Your part joins the elbow to the wrist-roll joint of a small robot arm and leaves its middle free for that joint's motor and cable. All lengths run from the rim of the elbow's plug.

The plug is 53.95 mm across and enters 12 mm. It has M2.5 threads 6 mm from the rim: four at 0, 90, 180 and 270° for covers that close round the first 18 mm, and four turned 20° from these for your part alone, which must lie flush under the covers. The wrist joint, 53.9 mm across, enters from the far end, with four M2.5 threads at 95 mm, again at 0, 90, 180 and 270°. A ring on it begins at 111 mm. The wrist beyond is 59 mm across; don't exceed it.

Bending reaches 8 N·m, twist 9 N·m. Visible, indoors, 20 a year.

Both neighbours are round and nearly the same size, so a plain tube with one 54 mm bore takes them both. It is turned and bored from aluminium 6061-T6 tube to 111 mm and powder-coated outside only. The bore is masked: a coat 0.06 mm thick would take 0.12 mm off it, and the plug has only 0.05 mm of play there, the wrist joint 0.1 mm.

Strength doesn't set the wall: with 58 mm outside, bending gives 8,000/4,760 = 1.7 MPa. The screws do. A flush M2.5 head needs a countersink 1.55 mm deep, and a 2 mm wall leaves 0.45 mm of plain hole under it. The outside also stays just under the wrist's 59 mm.

Four countersunk holes at 6 mm hold the tube to the plug, together with retaining compound that takes out the play. Four plain 2.9 mm holes beside them let the covers' screws through, and four more at 95 mm hold the wrist joint. At 9 N·m each of those carries 9/(4 × 0.027) = 83 N. Chamfered bore ends lead both neighbours in.

CAD program (build123d, mm):

```python
"""Forearm tube."""

import math
from collections import namedtuple
from types import SimpleNamespace
from build123d import *

def both(*points):
    """The points and their mirror images on the left side."""
    return [(side * p[0], *p[1:]) for p in points for side in (1, -1)]


def polar(r, angle):
    return r * math.cos(math.radians(angle)), r * math.sin(math.radians(angle))


def ring(d, count, start=0):
    """A bolt circle."""
    return [polar(d / 2, start + 360 / count * k) for k in range(count)]


NIP = 0.1  # gap left beside a bearing ring, so that the screws clamp the ring
CLEAR = {2: 2.4, 2.5: 2.9, 3: 3.4, 4: 4.5, 5: 5.5, 6: 6.6, 8: 9}
BOARD_T = 1.6
LARGE = SimpleNamespace(
    name="Large", od=72, can=56, flange=80, face=-47, plate=12, rated=20, peak=40, speed=90,
    spline=60, spline_w=6.5, spline_pcd=54, spline_n=12, spline_m=3, spline_screw=12, teeth=43.2, cup_room=46,
    cup_face=-21.4, boss=27.2, boss_t=3.6, boss_bore=11, boss_pcd=19, boss_m=3, boss_screw=12, washer=2, hub=22, hub_l=5, set_screw=(3, 5),
    bearing=(30, 55, 10), rollers=42.1, roller=3.8, bearing_top=-24.5, relief=48, seal=(37, 47), cap_pcd=63,
    stator=50, winding=4, gap_d=35, gap=0.6, rotor_bore=26, slots=18, poles=20, lead_r=21,
    nose=11.6, split=13, seat=16, web=18, stack=23, stack_l=14, can_end=52, keepers=both((33, 0)),
    link_holes=ring(66, 8, 22.5), link_m=3, flange_holes=ring(21, 6), flange_screw=(4, 16), recess=4.5)
SMALL = SimpleNamespace(
    name="Small", od=54, can=44, flange=58, face=-38, plate=8, rated=3, peak=9, speed=120,
    spline=40, spline_w=5, spline_pcd=35, spline_n=6, spline_m=2.5, spline_screw=10, teeth=27.9, cup_room=30,
    cup_face=-17.2, boss=17.5, boss_t=2.4, boss_bore=8, boss_pcd=12.5, boss_m=2, boss_screw=8, washer=1, hub=18, hub_l=4, set_screw=(2, 3),
    bearing=(25, 41, 8), rollers=32.7, roller=3, bearing_top=-19.5, relief=34, seal=(30, 37), cap_pcd=46.5,
    stator=40, winding=3.6, gap_d=25.5, gap=0.4, rotor_bore=17, slots=12, poles=14, lead_r=16.5,
    nose=9, split=10.5, seat=13, web=15.5, stack=20, stack_l=8, can_end=39, keepers=both((24.3, 0)),
    link_holes=ring(49, 6, 30), link_m=2.5, flange_holes=[polar(9.3, a) for a in (60, 120, 240, 300)], flange_screw=(3, 20), recess=0)
SEAL_W = 4
MAGNET_HUB_GRIP = 7
CODE_WHEEL = (20, 0.5, 15, 1.6)  # the rotor is read by light: disc and hub, diameter and height of each
ROTOR_BEARING = (15, 24, 5, 17.9)
PRELOAD_WASHER = (23.5, 19, 0.8)  # a wave washer under the gear-side bearing holds the rotor against the end shield: outside, bore, fitted height; drawn as a plain ring
ROTOR_SEAL, LINER_SEAL = (15, 21, 3), (6, 10, 2)  # they shut the grease in, outside and inside the rotor shaft: bore, outside, width
for size in (LARGE, SMALL):
    size.plug_top = size.spline_w - 0.3
    size.rotor_end = -size.hub_l - LINER_SEAL[2]
    size.washer_seat = size.web - ROTOR_BEARING[2] - PRELOAD_WASHER[2]
    size.rotor_seal = size.washer_seat - ROTOR_SEAL[2] - 0.2
    size.bearing_low = size.bearing_top - size.bearing[2]
    size.cap_face = size.bearing_low - SEAL_W
    size.hub_end = size.bearing_low + 1.2
    size.pilot_end = size.hub_end - NIP
    size.bush = size.pilot_end - size.face - size.recess
    size.middle = size.seat + size.plate / 2
    size.shield_top = size.can_end + 1.5
    size.shield_screws = size.can_end - 3.5
    size.board = size.shield_top + 5
    size.code_wheel = size.board - 4
    size.rotor_top = size.code_wheel + CODE_WHEEL[3] + CODE_WHEEL[1]  # flush with the code wheel, clear of the parts under the board
    size.magnet = size.board + BOARD_T + 1
    size.liner_end = size.magnet + MAGNET_HUB_GRIP
COVER_Z = -13
DUST_T = 2.5
FOREARM = 168
ELBOW_FLAT = 46
PLUG_RIM = 2
TUBE_D, TUBE_WALL, TUBE_SCREWS = 58, 2, ELBOW_FLAT + 8
COVER_ANGLES, TUBE_ANGLES = range(0, 360, 90), range(20, 360, 90)  # the covers' screws, and under the covers the tube's own
TUBE_START, TUBE_END = ELBOW_FLAT + PLUG_RIM, FOREARM + SMALL.face - SMALL.cap_face - DUST_T
Drilled = namedtuple("Drilled", "at along d depth blind tap tap_depth countersink ream flat")
HOLE_TABLE, SECTIONS = [], []  # the drilled holes and the turned sections of the pieces built so far, for the shop's programs


def outline(corners, plane=Plane.XY):
    """A sketch through the corners (x, y); a third number rounds that corner."""
    with BuildSketch(plane) as sketch:
        Polygon(*[c[:2] for c in corners], align=None)
        for x, y, *radius in corners:
            if radius:
                fillet(sketch.vertices().sort_by_distance((x, y, 0))[0], radius[0])
    return sketch.sketch


def half_section(corners):
    """The section of a turned piece through the corners (r, z); a third number chamfers that corner."""
    points = []
    for k, (r, z, *edge) in enumerate(corners):
        here, neighbours = Vector(r, z), (corners[k - 1], corners[(k + 1) % len(corners)])
        points += [here + (Vector(*n[:2]) - here).normalized() * edge[0] for n in neighbours] if edge else [here]
    SECTIONS.append([(round(p.X, 4), round(p.Y, 4)) for p in points])
    return outline(SECTIONS[-1], Plane.XZ)


def hole_cutter(hole):
    r, wide = hole.d / 2, (hole.tap or hole.d) / 2
    mouth = [(hole.countersink / 2, 0), (wide, hole.countersink / 2 - wide)] if hole.countersink else [(wide, 0)]
    wall = [(wide, hole.tap_depth), (r, hole.tap_depth), (r, hole.depth)] if 0 < hole.tap_depth < hole.depth else [(wide, hole.depth)]
    point = hole.depth + (0.3 * hole.d if hole.blind and not hole.flat else 0)
    section = Face(Wire.make_polygon([(x, 0, z) for x, z in [(0, 0), *mouth, *wall, (0, point)]]))
    return Plane(hole.at, z_dir=hole.along) * Solid.revolve(section, 360, Axis.Z)


def drill(points, along, d, depth, blind=False, countersink=0, ream=False, flat=False, tap=0, tap_depth=0):
    """Drills the piece in hand; with no direction, toward its z axis."""
    ways = [along or tuple(Vector(-p[0], -p[1], 0).normalized()) for p in points]
    holes = [Drilled(p, way, d, depth, blind, tap, tap_depth, countersink, ream, flat) for p, way in zip(points, ways)]
    HOLE_TABLE.extend(holes)
    add([hole_cutter(hole) for hole in holes], mode=Mode.SUBTRACT)


def sink(points, along, m, depth, below=0.0):
    """A clearance hole, countersunk for an ISO 10642 head that lies so far below the face."""
    drill(points, along, CLEAR[m], depth, countersink=round(2.24 * m + 2 * below, 2))


def around(r, angles, z):
    return [(*polar(r, a), z) for a in angles]


r, bore, length = TUBE_D / 2, TUBE_D / 2 - TUBE_WALL, TUBE_END - TUBE_START
with BuildPart() as forearm:
    revolve(half_section([(bore, 0, 0.5), (r, 0, 0.2), (r, length, 0.2), (bore, length, 0.5)]), Axis.Z)
    for at in (TUBE_SCREWS, FOREARM + SMALL.face - COVER_Z):
        drill(around(r, COVER_ANGLES, at - TUBE_START), None, CLEAR[2.5], TUBE_WALL + 0.1)
    sink(around(r, TUBE_ANGLES, TUBE_SCREWS - TUBE_START), None, 2.5, TUBE_WALL + 0.1, below=0.2)

result = forearm.part
```
